A drone's battery hangs under its fuselage from two tubes and is changed after every flight. Design the carrier. x is to the right, y forward, and z the height above the floor.

- Tubes: 8 mm, along y, at x = ±27, z = 183. Rubber grommets grip them; these need 10 mm holes in 1 mm panels.
- Fuselage plate underside at z = 198.4; landing legs beyond y = ±56.
- Battery: 106 x 34 x 24 mm, 188 g, long side along x, on a 1.5 mm mat. It slides out sideways, under the tubes.
- A 16 mm strap round battery and carrier holds it down.
- The supply socket, 15.6 mm high, lies on the rear face at z = 163, under two ties, 2.5 x 1 mm, at x = -34.5 and -26.5.
- A hard landing puts 10 g on the battery, about 18 N.
- 2,000 a year.

At 18 N, shared by four grommets, strength is easy; low weight and quick battery changes decide the shape. A channel folded from 1 mm aluminium 5052-H32 does it with two bends, and 1 mm is also the panel the grommets fit. Laser cutting suits 2,000 a year without a press tool.

The floor is 94 mm long at z = 148. The battery overhangs it by 6 mm at each end, where a hand can grip it. On its mat the pack tops out at 174.5, so it slides out 4.5 mm below the tubes. The walls stand 42 mm apart inside, 4 mm clear of the pack on each side.

Each wall rises into two ears, one for each tube, with 10.2 mm grommet holes. Between the ears it drops to z = 160 in a notch 20 mm wide, which lets the strap pull down onto the pack and keeps it from wandering. Four slots of 3 x 2 mm in the rear wall take the socket's ties, so the pull of unplugging goes into the tray.

CAD program (FreeCAD, mm):

```python
"""Battery tray."""

import math

import FreeCAD as App
import Part
from FreeCAD import Vector

RAIL_X, RAIL_Z = 27, 183  # the tubes; they run inside the screws that hold the landing gear to the fuselage, so that a straight key reaches those
TRAY_Z, TRAY_T, TRAY_BEND_R, TRAY_HALF, TRAY_INSIDE, TRAY_EAR, TRAY_NOTCH_Z = 148, 1, 1, 47, 42, 10.5, 160
TRAY_FLOOR_Z = TRAY_Z + TRAY_T
GROMMET_HOLE = 10.2
STRAP_W = 16
XT60_W = 15.6
XT60_X, XT60_Z = 1 - TRAY_HALF, 163  # the halves meet at the tray's end, so the plug stands free on all sides
XT60_GROOVES, XT60_GROOVE = (11.5, 19.5), 0.6  # of the socket's grip, from its face: a tie lies in each and takes the pull
TIE_W, TIE_T = 2.5, 1
TIE_SLOT = (TIE_W + 0.5, TIE_T + 1)

XZ = App.Rotation(Vector(1, 0, 0), 90)
YZ = App.Rotation(Vector(1, 1, 1), 120)


def outline(corners, radius=0, plane=XZ):
    """A closed face through corners (x, y) or (x, y, radius)."""
    points = [Vector(c[0], c[1], 0) for c in corners]
    edges = []
    bends = []
    for i, (c, p) in enumerate(zip(corners, points)):
        r = c[2] if len(c) > 2 else radius
        if not r:
            bends.append((p, None, p))
            continue
        back = (points[i - 1] - p).normalize()
        ahead = (points[(i + 1) % len(points)] - p).normalize()
        half = back.getAngle(ahead) / 2
        reach = r / math.tan(half)
        middle = p + (back + ahead).normalize() * (r / math.sin(half) - r)
        bends.append((p + back * reach, middle, p + ahead * reach))
    for i, (start, middle, end) in enumerate(bends):
        edges.append(Part.LineSegment(bends[i - 1][2], start).toShape())
        if middle is not None:
            edges.append(Part.Arc(start, middle, end).toShape())
    face = Part.Face(Part.Wire(edges))
    face.Placement = App.Placement(Vector(0, 0, 0), plane)
    return face


def both_sides(corners):
    """The corners of the +x half, and their mirror images in reverse."""
    return [*corners, *[(-c[0], *c[1:]) for c in reversed(corners)]]


def slots(rows):
    faces = []
    for x, y, w, l in rows:
        corners = [(x - w / 2, y - l / 2), (x + w / 2, y - l / 2), (x + w / 2, y + l / 2), (x - w / 2, y + l / 2)]
        faces.append(outline(corners, min(w / 2 - 0.2, l / 2 - 0.2, 2)))
    return faces


XT60_TIE_SLOTS = [(XT60_X + x, XT60_Z + s * ((XT60_W + TIE_T) / 2 - XT60_GROOVE), *TIE_SLOT) for x in XT60_GROOVES for s in (1, -1)]


def tray_wall(foot):
    """A wall seen from behind, from the height foot up: an ear for each rail, and a notch for the strap."""
    ear = RAIL_Z + TRAY_EAR
    face = outline(both_sides([(TRAY_HALF, foot), (TRAY_HALF, ear, 10), (STRAP_W / 2 + 2, ear, 10), (STRAP_W / 2 + 2, TRAY_NOTCH_Z, 1.5)]))
    face.translate(Vector(0, -TRAY_INSIDE, 0))
    wall = face.extrude(Vector(0, 2 * TRAY_INSIDE, 0))
    for x in (RAIL_X, -RAIL_X):
        wall = wall.cut(Part.makeCylinder(GROMMET_HOLE / 2, 2 * TRAY_INSIDE + 2, Vector(x, -TRAY_INSIDE - 1, RAIL_Z), Vector(0, 1, 0)))
    return wall


inside, top = TRAY_INSIDE / 2, RAIL_Z + TRAY_EAR + 1
channel = [(inside + TRAY_T, top), (inside + TRAY_T, TRAY_Z, TRAY_BEND_R + TRAY_T), (-inside - TRAY_T, TRAY_Z, TRAY_BEND_R + TRAY_T), (-inside - TRAY_T, top),
           (-inside, top), (-inside, TRAY_FLOOR_Z, TRAY_BEND_R), (inside, TRAY_FLOOR_Z, TRAY_BEND_R), (inside, top)]
profile = outline(channel, plane=YZ)
profile.translate(Vector(-TRAY_HALF - 1, 0, 0))
tray = profile.extrude(Vector(2 * (TRAY_HALF + 1), 0, 0))
tray = tray.common(tray_wall(TRAY_Z - 1))
for slot in slots(XT60_TIE_SLOTS):
    slot.translate(Vector(0, 0.1 - inside, 0))
    tray = tray.cut(slot.extrude(Vector(0, -2 * TRAY_T, 0)))

result = tray.removeSplitter()
Part.show(result)
```
